In a prosthetic finger's knuckle, a 4 mm wide bronze gear is fixed in a metal carrier, and the finger turns round it by 90 degrees. A guard is needed at the front to keep skin and cloth out of the teeth.

Measured from the knuckle's axle:
- the carrier's flat front face is 4.5 mm in front and ends 3.25 mm above; the teeth reach a radius of 5.7 mm;
- the face has an M1.6 thread 2.5 mm below the axle, for a screw with a 3.2 mm head;
- it also has a slot 6.6 mm wide, 1.2 mm high and 1.7 mm deep, centred 7.45 mm below;
- the finger's pocket sweeps past above, and clears only what lies within 7.5 mm of the axle;
- low down, on one finger of each hand, a soft cover's edge stands 0.8 mm in front of the face.

The guard meets sweat, rain and snagging cloth, but carries no working load. Need: 900 a year.

A thin plate with one screw is enough, provided that it can't turn about that screw. The carrier's slot offers the second hold, so the plate's foot is folded back and hooks 1.5 mm into it.

I use 0.5 mm stainless 304, laser-cut and folded. It bends to a 0.5 mm inside radius, withstands sweat without a coating, and leaves 0.3 mm to the soft cover.

The plate is 13.5 mm high. Its top is 5.5 mm above the axle, 2.25 mm above the carrier's edge, where the teeth would be open. The outer top corner is then √(5² + 5.5²) = 7.4 mm from the axle, inside the 7.5 mm that the turning finger clears. Play in the 1.8 mm screw hole could raise that corner by 0.1 mm, to √(5² + 5.6²) = 7.51 mm, so the plate is pushed down while its screw is tightened. The head is 6 mm wide, to overlap the 4 mm gear on both sides; the waist is 5 mm and the flared foot 5.6 mm, with 0.5 mm of play at each side in the slot. Under the foot the slot leaves only 0.05 mm, so the fold is set from the screw hole: 5.5 mm to the foot's underside, +0.05/−0.2 mm. A score, 4 mm long and 0.3 mm deep, lies above the fold.

The model, in CadQuery:

```python
"""Link plate. Guards the gear's teeth; its folded foot hooks into the carrier."""

import cadquery as cq

CARRIER_FRONT = -4.5
PLATE_W, PLATE_HEAD_W, PLATE_T, PLATE_TOP, PLATE_FOOT, PLATE_HOOK, PLATE_SCREW_Z = 5, 6, 0.5, 5.5, -8, 2, -2.5
PLATE_FOOT_W = 5.6
PLATE_FLARE = (-5, -6.6)
SCORE_Z, SCORE_L, SCORE_W, SCORE_DEPTH = -5.8, 4, 0.15, 0.3

PLATE_HEAD, PLATE_HOLE_D = 0.9, 1.8


def plate_outline(end):
    """A wide head, a waist and a flared foot."""
    half = [(PLATE_FOOT_W / 2, end), (PLATE_FOOT_W / 2, PLATE_FLARE[1]), (PLATE_W / 2, PLATE_FLARE[0]), (PLATE_W / 2, PLATE_TOP - PLATE_HEAD),
            (PLATE_HEAD_W / 2, PLATE_TOP - PLATE_HEAD), (PLATE_HEAD_W / 2, PLATE_TOP)]
    return half + [(-x, z) for x, z in half[::-1]]


outside = CARRIER_FRONT - PLATE_T

part = (
    cq.Workplane("YZ")
    .moveTo(outside, PLATE_TOP)
    .lineTo(outside, PLATE_FOOT + 2 * PLATE_T)
    .tangentArcPoint((outside + 2 * PLATE_T, PLATE_FOOT), relative=False)
    .lineTo(outside + PLATE_HOOK, PLATE_FOOT)
    .lineTo(outside + PLATE_HOOK, PLATE_FOOT + PLATE_T)
    .lineTo(CARRIER_FRONT + PLATE_T, PLATE_FOOT + PLATE_T)
    .tangentArcPoint((CARRIER_FRONT, PLATE_FOOT + 2 * PLATE_T), relative=False)
    .lineTo(CARRIER_FRONT, PLATE_TOP)
    .close()
    .extrude(PLATE_HEAD_W / 2, both=True)
)
part = part.intersect(cq.Workplane("XZ").polyline(plate_outline(PLATE_FOOT)).close().extrude(10, both=True))

screw_hole = cq.Workplane("XZ", origin=(0, outside, PLATE_SCREW_Z)).circle(PLATE_HOLE_D / 2).extrude(-PLATE_T)
score = cq.Workplane("XZ", origin=(0, outside, SCORE_Z)).rect(SCORE_L, SCORE_W).extrude(-SCORE_DEPTH)

result = part.cut(screw_hole).cut(score)
```
